On each side of a robot's tower an upright plate, 4.8 mm thick, carries an arm motor. Its lower edge would flex sideways under the chain's pull, so it is to be tied to a level tube that runs alongside. Two a year, one for each side.

- Datum: the corner line where the plane of the plate's outer face meets the top of a 3 mm plastic tray lying on the tube.
- Plate: two M5 holes, 26 mm apart, 15 mm above the corner.
- Tube, 25.4 mm wide: two M5 bolts down through tray and tube, also 26 mm apart and in line with the plate's holes, 38.1 mm out from the corner.
- The plate pushes or pulls sideways at its holes with up to 350 N.
- Above the tray 70 mm is free, up to the motor's gearbox.
- Hands reach in here during repairs.

Two faces at a right angle with a pair of bolts in each: a length of angle does it. I saw 48 mm from 50.8 x 25.4 x 3.2 mm 6061 angle, which leaves 11 mm from each hole's centre to the sawn ends.

The wide leg lies on the tray. With its holes 38.1 mm out it ends flush with the tube's far side, so it bears on the tube's full width. The short leg stands against the plate, with 7.6 mm of metal above its holes.

The 350 N bends the wide leg most, at its bolt holes, where 37 mm of width is left: 350 × 13.4 / (37 × 3.175² / 6) = 75 MPa, against 240. Thinner angle would hold, but this stays stiff, which is the bracket's job.

All four holes are 5.5 mm, to let the bracket settle on both faces before it is tightened. The pattern is symmetrical, so one part serves left and right. Tumbling takes off the sharp edges.

The part in FreeCAD (millimetres):

```python
"""Knee bracket."""

import FreeCAD as App
import Part
from FreeCAD import Vector

TUBE_W, TUBE_T, WALL = 50.8, 25.4, 3.175  # 2 x 1 x 1/8 inch tube; the angles have the same wall
CLEAR = {3: 3.4, 4: 4.5, 5: 5.5, 6: 6.6, 8: 8.5, 10: 10.5}
TOWER_IN = 190.5
TOWER_OUT = TOWER_IN + TUBE_T
KNEE_L = 48
KNEE_BOLT = 13
KNEE_UP = 15
FORK_AT = TOWER_OUT + TUBE_T / 2


def holes(points, d, axis):
    """Holes through a leg that starts at the heel, along the given axis."""
    return [Part.makeCylinder(d / 2, 3 * WALL, Vector(*p) - axis * WALL, axis) for p in points]


def angle_bar(length, flat, upright):
    """Angle along X with its heel on the axis: one leg toward +Y, one toward +Z."""
    corner = Vector(-length / 2, 0, 0)
    leg = Part.makeBox(length, flat, WALL, corner)
    return leg.fuse(Part.makeBox(length, WALL, upright, corner)).removeSplitter()


knee = angle_bar(KNEE_L, TUBE_W, TUBE_T)
knee = knee.cut(holes([(s * KNEE_BOLT, FORK_AT - TOWER_IN, 0) for s in (-1, 1)], CLEAR[5], Vector(0, 0, 1)))
knee = knee.cut(holes([(s * KNEE_BOLT, 0, KNEE_UP) for s in (-1, 1)], CLEAR[5], Vector(0, 1, 0)))

result = knee
Part.show(result)
```
